Job: hold one side of the charging block at the back of a mobile robot, so that the block comes off from outside and frees the battery.

Datum: the steel base plate's top, at the vertical plane of the charging block's rear support. The block bears on that plane and is held by an M4 screw 40 mm above the plate, passing through 2.4 mm of plastic. The base plate has two M4 threads, 15 and 37 mm inward from the plane, in line with that screw.

The battery slides out past the bracket; its side runs 13 mm from the line of the screws. A pillar stands 46 mm inward from the plane.

When docking, the robot may push with its full rated drive, 121 N, shared by two brackets: 61 N each, level, at the screw. Indoors, dry. 800 a year.

An angle does this: a foot on the plate and an upright against the block. I laser-cut and fold it from 3 mm galvanised steel, which needs no further coating indoors.

The docking push bends the foot most, at its first screw hole: 61 x 38.5 / ((20 - 4.5) x 3² / 6) = 101 MPa, which mild sheet carries.

It is 20 mm wide, so its edge stays 3 mm clear of the sliding battery. The foot is 44 mm long and ends 2 mm short of the pillar. The upright is 48 mm high, 8 mm above the screw.

The upright is tapped M4 directly. Three millimetres gives about four threads, enough for a screw that only holds a plastic block, and no loose nut can fall in behind it. The foot has two 4.5 mm clearance holes.

The part in FreeCAD (millimetres):

```python
"""Port bracket."""

import math
import FreeCAD as App
import Part
from FreeCAD import Vector

PORT_Z = 120
PLATE = 3
BASE_Z = 67
BASE_T = 5
BASE_TOP = BASE_Z + BASE_T
PORT_SCREW, PORT_BRACKET, PORT_BRACKET_FEET = (83, -8), (20, 44, 48), [(0, -15), (0, -37)]
CLEAR = {3: 3.4, 3.5: 4, 4: 4.5, 5: 5.5, 6: 6.6}  # clearance holes; a hole of a thread's own size is tapped


def folded(length, height, t, x):
    """The L section of a sheet, bent at an inside radius of one thickness."""
    bend = 2 * t  # outside radius
    diagonal = math.sqrt(0.5)

    def point(y, z):
        return Vector(x, y, z)

    def middle(radius):
        return point(-bend + radius * diagonal, bend - radius * diagonal)

    edges = [
        Part.LineSegment(point(-length, 0), point(-bend, 0)),
        Part.Arc(point(-bend, 0), middle(bend), point(0, bend)),
        Part.LineSegment(point(0, bend), point(0, height)),
        Part.LineSegment(point(0, height), point(-t, height)),
        Part.LineSegment(point(-t, height), point(-t, bend)),
        Part.Arc(point(-t, bend), middle(t), point(-bend, t)),
        Part.LineSegment(point(-bend, t), point(-length, t)),
        Part.LineSegment(point(-length, t), point(-length, 0)),
    ]
    return Part.Face(Part.Wire([e.toShape() for e in edges]))


def holes(shape, d, points, place=App.Placement(), reach=12):
    """Holes along z of a place, through all that lies within reach of its plane."""
    for x, y in points:
        tool = Part.makeCylinder(d / 2, 2 * reach, Vector(x, y, -reach))
        shape = shape.cut(tool.transformed(place.toMatrix()))
    return shape


def make_port_bracket():
    width, length, height = PORT_BRACKET
    bracket = folded(length, height, PLATE, -width / 2).extrude(Vector(width, 0, 0))
    bracket = holes(bracket, CLEAR[4], PORT_BRACKET_FEET, reach=4)
    screw = App.Placement(Vector(0, 0, PORT_Z + PORT_SCREW[1] - BASE_TOP), App.Rotation(Vector(1, 0, 0), 90))
    return holes(bracket, 4, [(0, 0)], screw, 4)


result = make_port_bracket()
Part.show(result)
```
